To find a robot joint's zero, a fitter screws a probe onto the joint. Its stylus slides through this part and drops into a notch on the next link. Three joints have one each.

Interfaces, from the spot face on the casting:
- M8 thread in the aluminium, at least 11 mm deep, with a way through for the stylus
- spot face 20 mm across at the tightest joint
- probe: M6 × 0.5 thread, 4 mm engaged; stylus 4 mm
- the notch lies beyond the casting wall, in line with the thread

It stays on the robot for life, unpainted, in welding smoke. It has to be tightened with a spanner, and it must guide the stylus without shake. 1,200 a year.

The guide bore decides the reading, so thread, seat and bore share one axis and the part is turned. Free-cutting stainless 303 suits small threads and a reamed hole, and needs no paint that would clog them.

A 14 mm head seats on the spot face and leaves room inside its 20 mm. Below it 6.5 mm of M8 thread holds in the casting, after a relief 6 mm across that lets the head pull down flat. That neck has only 1 mm of wall round the bore, so the part is to be tightened lightly.

Two flats, 12 mm apart on the upper 5 mm of the head, take the spanner. The probe's M6 × 0.5 thread enters from the top. Below it the 4 mm bore is reamed right through, which leaves about 12 mm of guide, three times the stylus diameter.

The model, in OpenSCAD:

```openscad
// Mastering cartridge.

$fn = 96;

LEAD = 0.5;  // lead-in chamfer
POINT = 140;  // drill point
STYLUS = 4;
eps = 0.01;

// An oblong from corner to corner, with rounded corners.
module oblong(x0, x1, y0, y1, r) {
    translate([x0 + r, y0 + r])
        offset(r = r)
            square([x1 - x0 - 2 * r, y1 - y0 - 2 * r]);
}

// A tapped hole down from z = 0, with its pilot hole and drill point.
module tapped(d, depth, pitch) {
    pilot = d - pitch;
    pilot_depth = depth + 3 * pitch;
    rotate_extrude()
        polygon([
            [0, eps],
            [d / 2, eps],
            [d / 2, -depth],
            [pilot / 2, -depth],
            [pilot / 2, -pilot_depth],
            [0, -pilot_depth - pilot / 2 / tan(POINT / 2)]
        ]);
}

// A reamed hole down from z = 0.
module reamed(d, depth) {
    translate([0, 0, -depth])
        cylinder(d = d, h = depth + eps);
}

// The turned piece, with its square edges chamfered.
module cartridge() {
    rotate_extrude()
        polygon([
            [0, -9],
            [4 - LEAD, -9], [4, -9 + LEAD],
            [4, -2.5 - LEAD], [4 - LEAD, -2.5],
            [3, -2.5],
            [3, 0],
            [7 - LEAD, 0], [7, LEAD],
            [7, 9 - LEAD], [7 - LEAD, 9],
            [0, 9]
        ]);
}

difference() {
    cartridge();

    // flats on both sides of the head
    for (way = [1, -1])
        translate([0, 0, 4])
            linear_extrude(6)
                oblong(way * 11 - 5, way * 11 + 5, -12, 12, 4.5);

    translate([0, 0, 9]) {
        tapped(6, 4, pitch = 0.5);
        reamed(STYLUS, 19);
    }
}
```
